A small inductive sensor measures the height of a levitated pump rotor from below. Design the part that carries it. The datum is the underside of the steel magnet yoke above.

- Sensor: 4 g, threaded M8 × 1 over its whole 16 mm, with a lock nut 4 mm high and 13 mm across flats. Its lead leaves at the bottom.
- Its tip must stand 0.5 mm below the rotor's end, adjustable. That end is 17 mm across its flats, lies 2.4 mm above the datum inside the yoke's 21 mm bore, and can drop 0.2 mm.
- The yoke has three M3 threads, evenly spaced on a 34 mm circle.
- Cable mounts stand around it: keep within 45 mm across.
- Stray magnetic flux should not be drawn to the sensor.
- It must come off from below for service.
- It works in dry nitrogen at about 1 mbar. Make 500 a year.

With only a 4 g sensor to carry, the holder can be light and simple: a round plate turned from 6061. Aluminium is not magnetic, so it gives the yoke's stray flux no path toward the sensor.

A 20.8 mm spigot enters the yoke's bore with 0.1 mm of play all round. That centres the sensor well enough, since the target is 17 mm across and the sensor 8 mm. The spigot is 1.5 mm high and stays 0.9 mm below the rotor's end, or 0.7 mm when the rotor has dropped.

The M8 × 1 thread sets the gap: a tenth of a turn moves the tip 0.1 mm. It runs through plate and spigot, 7 + 1.5 = 8.5 mm. With the tip 0.4 mm above the spigot and the lock nut on, 3.1 mm of sensor still shows below.

The plate is 44 mm across, which leaves 3.3 mm of metal outside its three 3.4 mm screw holes.

CAD program (CadQuery, mm):

```python
"""Probe holder."""

import cadquery as cq

EDGE = 0.5
CLEAR = {3: 3.4, 4: 4.5, 5: 5.5, 6: 6.6, 10: 12}
AXIAL_BORE = 10.5
HOLDER_R = 22
HOLDER_T = 7
HOLDER_SCREWS = (17, 3, 30)  # a circle of holes: radius, count, start

radius, count, start = HOLDER_SCREWS

holder = (
    cq.Workplane("XY")
    .circle(HOLDER_R)
    .extrude(-HOLDER_T)
    .faces("<Z")
    .edges()
    .chamfer(EDGE)
    .faces(">Z")
    .workplane()
    .polarArray(radius, start, 360, count)
    .hole(CLEAR[3])
    .faces(">Z")
    .workplane()
    .circle(AXIAL_BORE - 0.1)
    .extrude(1.5)
    .faces(">Z")
    .workplane()
    .hole(2 * 4)  # tapped M8 x 1
)

result = holder
```
